This is the lower front of the robot's shell, the part that hits chairs first. A depth camera looks out through it.

Datum: the outer front face, on the centre line at the lower edge. The shell is 400 mm wide. The side walls, 1.21 mm steel, end 32 behind the front face, and your part must run into them without a visible step. A level steel sheet, 397.5 wide with front corners of R23.7, closes the top inside, its upper face 115 above the datum.

The camera's outermost lenses are 32 to each side, 34 up and 7.7 behind the outer face. They see 45 degrees to each side, 44.5 up and 20.5 down. A dark pane 102 x 47, centred 34 up, will be bonded inside and needs a land all round.

Painted white, wiped daily, knocked often. 200 a year.

The part has to flow into steel side walls, so it is the same 1.21 mm steel sheet, welded to them, ground flush and painted with the whole shell.

It is one strip 115 mm high, wrapped round both corners. The outer radius is 25 mm, which leaves 23.8 inside and follows the sheet that closes the top. A radius that large for so thin a sheet is rolled, not pressed over a sharp tool. Beyond each corner the strip runs straight for 7 mm, so the joint with the side wall lies on flat metal, where it can be ground.

The window opening is 90 x 35 mm and leaves a 6 mm land for the pane all round. At the outer face the widest ray has reached 32 + 7.7 = 39.7 mm from the middle, inside the opening's 45. Upwards the view spreads only 7.6 mm of the 17.5 available.

The model, in CadQuery:

```python
"""Nose. x to the robot's right, y forward, z up; the origin is on the floor under the middle of the base, and the brief's datum lies at (0, 300, 120)."""

import cadquery as cq

SKIN = 1.21
WIDTH = 400
LENGTH = 600
SKIRT_Z = 120
HALF_L = LENGTH / 2
NOSE_R = 25
CORNER_LEG = 7
SLOT_Z0 = 235
WINDOW_W = 90
WINDOW_H = 35
WINDOW_Z = 154


def block(width, depth, radius):
    """Upright block from the ends of the legs forward, with its two front corners rounded."""
    return (
        cq.Workplane("XY", origin=(0, leg, SKIRT_Z))
        .box(width, depth, SLOT_Z0 - SKIRT_Z, centered=(True, False, False))
        .edges("|Z and >Y")
        .fillet(radius)
    )


leg = HALF_L - NOSE_R - CORNER_LEG
window = cq.Workplane("XY", origin=(0, HALF_L, WINDOW_Z)).box(WINDOW_W, 10, WINDOW_H)
nose = (
    block(WIDTH, HALF_L - leg, NOSE_R)
    .cut(block(WIDTH - 2 * SKIN, HALF_L - leg - SKIN, NOSE_R - SKIN))
    .cut(window)
)

result = nose
```
